Each drive wheel of a warehouse robot needs a guard over its tread. It catches dirt that the tyre throws up. It also stops the plastic side cover from being pushed onto the tyre. Datum: wheel centre with the suspension level, mm.
- Tyre: 180 × 45. It moves 8 up and down and 1.3 fore and aft.
- Base plate: top 57 below the datum, with M5 threads at 113 before and behind, 0.5 outside the tyre's mid-plane.
- Side cover: its inner skin is at least 25 outside the tyre's mid-plane, and at least 27.6 from 50 above the datum downward. Pushed in, it must meet this part first.
- Room: 112 above the datum.
- Dust and damp from the floor.
- 500 a year.

The tyre's movement sets the arch's inside: 98 fore and aft, which leaves 6.7 at the worst swing, and 107 above the centre, which leaves 9 with the wheel fully up. Sloping shoulders join the two and follow the tyre better than square corners would.

The arch is one strip of 2 mm steel with six bends, so only its two faces are welded on, and it needs no tool of its own. It is 47 wide and centred on the threads. Its outer edge lies 24 from the tyre's mid-plane, 1.5 beyond the tyre. A cover that is pushed in by something wider than the arch, such as a pallet, therefore lands on steel before it reaches rubber.

A hand or a boot between the legs is another matter. They stand 196 apart, and the thin cover need bow only 1.5 past their edges to rub on the tyre, so the arch alone doesn't keep it off. A face of 2 mm steel, 198 wide and 107 high, is therefore welded across the legs' outer edges from the feet up. It lies 24 to 26 from the mid-plane, clear of tyre and cover by 1.5 or more. A hard push in its middle can bow it onto the wheel, but the cover then still lies on steel, and the face springs back.

The tyre stands 40 higher than that face, and 48 with the wheel up, where the cover is too near for 2 mm. A second face, of 1 mm steel, therefore closes the arch from there to its crown, welded all round with no bead left proud. Both faces stop about 1 short of the arch's outside, which leaves a step for the bead. The second face lies 24 to 25 from the mid-plane, 1.5 clear of the tyre. The cover may just touch it at the crown, which does no harm. With both faces on, the guard comes off before the wheel does. Turned half round, the same guard fits the other wheel.

Feet turn outward, where a key reaches their 5.5 holes from above. One screw in each foot is enough, as the arch carries no working load. Powder coat protects it from what the wheel brings in.

The model, in CadQuery:

```python
"""Wheel guard. x runs fore and aft, and z up from the floor, with the wheel's centre at z = 90. y = 0 is the line of the threads, 0.5 outside the tyre's mid-plane, and y points out toward the side cover."""

import math
import cadquery as cq

SIDES = (-1, 1)
CLEAR = {3: 3.4, 4: 4.5, 5: 5.5, 6: 6.6, 8: 9.0}  # ISO 273 medium
FLOOR_GAP = 25
BASE_T = 8
BASE_TOP = FLOOR_GAP + BASE_T
GUARD_W = 47
GUARD_T = 2
GUARD_HALF = 98
GUARD_TOP = 197
GUARD_SCREW = 113
FACE_TOP = 140  # above it the side cover is too near for a face of 2
UPPER_FACE_T = 1


def mirrored(half):
    """A whole outline from its half on +x."""
    return half + [(-x, z) for x, z in reversed(half) if x]


def at_corners(corners):
    """A test for edges that stand on corners (x, z), on either side of x = 0."""
    return lambda e: any(math.hypot(abs(e.Center().x) - x, e.Center().z - z) < 0.01 for x, z in corners)


MITRE = GUARD_T * math.tan(math.radians(22.5))  # the bends above the legs turn by 45 degrees
GUARD_FOOT = GUARD_SCREW + 9
GUARD_NEAR = [(42, GUARD_TOP), (GUARD_HALF, 141), (GUARD_HALF, BASE_TOP), (GUARD_FOOT, BASE_TOP)]
GUARD_FAR = [
    (GUARD_FOOT, BASE_TOP + GUARD_T),
    (GUARD_HALF + GUARD_T, BASE_TOP + GUARD_T),
    (GUARD_HALF + GUARD_T, 141 + MITRE),
    (42 + MITRE, GUARD_TOP + GUARD_T),
]
INNER_BENDS = [GUARD_NEAR[0], GUARD_NEAR[1], GUARD_FAR[1]]
OUTER_BENDS = [GUARD_FAR[3], GUARD_FAR[2], GUARD_NEAR[2]]
FACE_HALF = GUARD_HALF + 1  # the faces lap part of the arch's edge, and leave the rest for the weld
LOWER_FACE = [(FACE_HALF, BASE_TOP), (FACE_HALF, FACE_TOP)]
UPPER_FACE = [(FACE_HALF, FACE_TOP), (FACE_HALF, 141), (42, GUARD_TOP + 1)]

guard = (
    cq.Workplane("XZ")
    .polyline(mirrored(GUARD_NEAR + GUARD_FAR))
    .close()
    .extrude(GUARD_W / 2, both=True)
)
guard = guard.edges("|Y").filter(at_corners(INNER_BENDS)).fillet(GUARD_T)
guard = guard.edges("|Y").filter(at_corners(OUTER_BENDS)).fillet(2 * GUARD_T)

for outline, t in ((LOWER_FACE, GUARD_T), (UPPER_FACE, UPPER_FACE_T)):  # they keep the side cover off the tyre between the legs
    face = cq.Workplane("XZ", origin=(0, GUARD_W / 2, 0)).polyline(mirrored(outline)).close().extrude(-t)
    guard = guard.union(face)

holes = (
    cq.Workplane("XY", origin=(0, 0, BASE_TOP))
    .pushPoints([(s * GUARD_SCREW, 0) for s in SIDES])
    .circle(CLEAR[5] / 2)
    .extrude(10)
)
result = guard.cut(holes)
```
